- Roller cages in a gripper's jaw guide creep a little with every stroke. The aluminium body stops their rear legs first, within 0.7 mm; this part keeps the two upper ones from wandering past the middle if that stop wears.
- Datum: middle of the upper rail's front face. y runs up from the jaws' mid-plane, x along the rail, z forward.
- Rail: from y 6.3 to 12.5 at its face. A slot 5 mm wide and 1.5 deep crosses it at x 0, with an M2 thread at y 9.
- Cages: one on each side, inner ends 8.3 mm from the middle with the jaws closed. Their front legs reach y 6.7 and z 1.8.
- Jaws: they slide past below, top face at y 5.
- Rail screws: heads 3.8 mm across at x ±6, y 9.
- Fingers pass at z 8.
- Load: at most the jaw's 96 N, through a jammed cage. Greased. 40 a year.

A plain block in the rail's slot is enough. The slot's wall takes the push, so the single M2 screw only holds the block down: 96 N on that wall is under 10 MPa. I mill it from 42CrMo4, since a cage may knock on it once the body's stop has worn, and nickel plate it.

It is 4.96 mm wide for the 5 mm slot. That leaves 5.8 mm to a cage, so the body's stop comes first, and it clears the rail's screw heads by 1.6 mm.

The inner end stops at y 5.2, which is 0.2 mm above the jaws, so it covers the cage legs from there up to their ends at 6.7. The outer end is flush with the rail at 12.5.

The block is 4 mm thick. With 1.5 mm in the slot, 2.5 stands proud and covers the legs' 1.8 mm. The M2 head on top ends at z 4.5, well under the fingers.

The part in build123d (millimetres):

```python
"""Upper stop. The rail's front face, z 0 in the brief, is at z 68 here; x and y are as in the brief."""

from build123d import *

CLEARANCE = {2: 2.2, 3: 3.4, 4: 4.5, 5: 5.5}
SLIP = 0.04  # off the block's width, so that it slips into the slot
HEAD_T = 25
BODY_FRONT = 64
GIB_T = 4
GIB_SCREW_Y = 9
GIB_FRONT = BODY_FRONT + GIB_T
STOP_W, STOP_T, STOP_SINK, STOP_INNER, OIL_HOLE = 5, 4, 1.5, 5.2, 2
OIL_WAY = (3.2, 2.5)  # only for a stop with an oil hole; this one has none
FRONT = (0, 0, 1)
REAR = (0, 0, -1)
UP = (0, 1, 0)
ON_BASE = (Align.CENTER, Align.CENTER, Align.MIN)
UNDER_TOP = (Align.CENTER, Align.CENTER, Align.MAX)


def facing(points, way):
    """Places on a face that looks along way."""
    return [Plane(point, z_dir=way).location for point in points]


def holes(points, way, d, depth):
    """Plain holes, sunk into a face that looks along way."""
    with Locations(*facing(points, way)):
        Cylinder(d / 2, depth, align=UNDER_TOP, mode=Mode.SUBTRACT)


STOP_Z = GIB_FRONT - STOP_SINK
oil_hole = False

with BuildPart() as block:
    with Locations((0, (STOP_INNER + HEAD_T / 2) / 2, STOP_Z)):
        Box(STOP_W - SLIP, HEAD_T / 2 - STOP_INNER, STOP_T, align=ON_BASE)
    holes([(0, GIB_SCREW_Y, STOP_Z + STOP_T)], FRONT, CLEARANCE[2], STOP_T)
    if oil_hole:
        holes([(0, HEAD_T / 2, STOP_Z + STOP_T / 2)], UP, OIL_HOLE, HEAD_T / 2 - STOP_INNER)
        holes([(0, GIB_SCREW_Y, STOP_Z)], REAR, *OIL_WAY)

result = block.part
```
